We need the handle for a laboratory flask's stopper: 20,000 a year, blue, because users sort flask sizes by colour. Thumb and finger twist it and pull it.

It sits on a white HDPE cup with a dished collar. Take the collar's top as zero:
- the dish is 19.1 mm across at the top, narrows at 1° a side and has a flat floor at −3.5;
- an 11.2 mm hole in the middle of the floor opens into the hollow cup;
- the collar is 22 mm across outside.

The handle has to shut that hollow for good. Stoppers go from 60 °C wash water into a cold rinse, and none may be drawn in. It must fix at any angle, without play.

Loads are 100 N down on its top, 60 N up, 150 N mm of twist, and 20 N sideways at +15. Shelves leave 40 mm above the collar. The handle never touches the sample.

Shutting the hollow for good calls for a weld all round, so the handle is HDPE like the cup, injection moulded in blue. Its round foot is 2 mm thick and fits at any angle. The rim is 19.4 mm across, 0.15 mm a side over the dish, and melts in over 1.5 mm of depth. Below it a skirt pilots the foot, leaves room for the melt and stops on the dish's floor.

The tab is 18.5 mm tall and tapers from 13 × 8 mm to about 9.4 × 4.4 mm, so it draws from the mould. It is cored from below to 1.5 mm walls, which avoids sinks. At its root, 20 N × 15 mm over a section modulus of about 88 mm³ gives 3.4 MPa, before local bending of the foot.

Three ribs on each face give the fingers hold and fan out downward, so they draw too. The gate is in the tab's top, away from the weld rim.

CAD program (CadQuery, mm):

```python
"""Grip."""

import math
import cadquery as cq

def tan(degrees):
    return math.tan(math.radians(degrees))


FLOOR = 1.5
COLLAR_H = 5
DRAFT = 1
DISH_DEPTH = COLLAR_H - FLOOR
FOOT_D = 19.1
GRIP_WALL, FOOT_T = 1.5, 2
TAB_W, TAB_H, TAB_TAPER, TAB_CORNER_R, TAB_TOP_R, TAB_ROOT_R = 13, 18.5, 5.5, 3.6, 1.6, 1
TAB_T = 8  # thickness at the root
RIB_Z, RIB_H, RIB_DRAFT = 13, 0.5, 2.5
RIB_PITCH, RIB_R = (2.5, 3.2), (1, 3)  # at the top, and where they have sunk into the tab's root
LEDGE_W, LEDGE_Z, LEDGE_H = 5.5, 15, 0.2
WELD_H, SHEAR = 1.5, 0.15  # depth of the weld, and the interference a side, drawn as moulded, that melts
PLAY, FLASH_GAP = 0.1, 0.3  # a side, at the top and the end of the skirt, round which the melt collects
ROOT_R = 0.5  # small corners


def tab_half_t(z):
    return TAB_T / 2 - z * tan(TAB_TAPER)


def finger_rib(place):
    """Rib -1, 0 or 1 of a face: they fan out downward and sink into the taper, so that they draw."""
    crest = tab_half_t(RIB_Z) + RIB_H
    return (
        cq.Workplane("XY")
        .moveTo(place * RIB_PITCH[1], crest + RIB_Z * tan(RIB_DRAFT) - RIB_R[1])
        .circle(RIB_R[1])
        .workplane(offset=RIB_Z)
        .moveTo(place * RIB_PITCH[0], crest - RIB_R[0])
        .circle(RIB_R[0])
        .loft()
        .faces(">Z").edges().fillet(RIB_H)
    )


foot_r, skirt_r = FOOT_D / 2, FOOT_D / 2 - GRIP_WALL
ribs = [finger_rib(place) for place in (-1, 0, 1)]

# Foot
foot = (
    cq.Workplane("XZ")
    .polyline([
        (0, 0),
        (foot_r + SHEAR, 0),
        (foot_r + SHEAR - WELD_H * tan(DRAFT), -WELD_H),
        (foot_r - PLAY, -WELD_H - PLAY - SHEAR),
        (foot_r - FLASH_GAP, -DISH_DEPTH),
        (skirt_r, -DISH_DEPTH),
        (skirt_r - PLAY, -FOOT_T),
        (0, -FOOT_T),
    ])
    .close()
    .revolve(360, (0, 0, 0), (0, 1, 0))
    # the skirt's inner root and its outer end
    .edges(cq.selectors.RadiusNthSelector(0) + cq.selectors.RadiusNthSelector(2))
    .fillet(ROOT_R)
)

# Tab
tab = (
    cq.Workplane("XY")
    .placeSketch(cq.Sketch().rect(TAB_W, TAB_T).vertices().fillet(TAB_CORNER_R))
    .extrude(TAB_H, taper=TAB_TAPER)
    .faces(">Z").edges().fillet(TAB_TOP_R)
)
grip = (
    foot.union(tab)
    .edges(cq.selectors.BoxSelector((-TAB_W, -TAB_T, -0.1), (TAB_W, TAB_T, 0.1), boundingbox=True))
    .fillet(TAB_ROOT_R)
)

# Finger ribs and the ledge above them, on both faces
for rib in ribs:
    grip = grip.union(rib).union(rib.rotate((0, 0, 0), (0, 0, 1), 180))
ledge_spread = LEDGE_Z / 2 * tan(DRAFT)
ledge = (
    cq.Workplane("XY")
    .workplane(offset=LEDGE_Z / 2)
    .rect(LEDGE_W + 2 * ledge_spread, 2 * (tab_half_t(LEDGE_Z) + LEDGE_H + ledge_spread))
    .extrude(LEDGE_Z / 2, taper=DRAFT)
)
grip = grip.union(ledge)

# Core of the tab
inset = GRIP_WALL - FOOT_T * tan(TAB_TAPER)
core = (
    cq.Workplane("XY")
    .workplane(offset=-FOOT_T)
    .placeSketch(
        cq.Sketch().rect(TAB_W - 2 * inset, TAB_T - 2 * inset).vertices().fillet(TAB_CORNER_R - inset)
    )
    .extrude(FOOT_T + TAB_H - GRIP_WALL, taper=TAB_TAPER)
    .faces(">Z").edges().fillet(ROOT_R)
)
grip = (
    grip.cut(core)
    .edges(cq.selectors.BoxSelector(
        (-TAB_W / 2, -TAB_T / 2, -FOOT_T - 0.1), (TAB_W / 2, TAB_T / 2, -FOOT_T + 0.1), boundingbox=True
    ))
    .fillet(ROOT_R)
)

result = grip
```
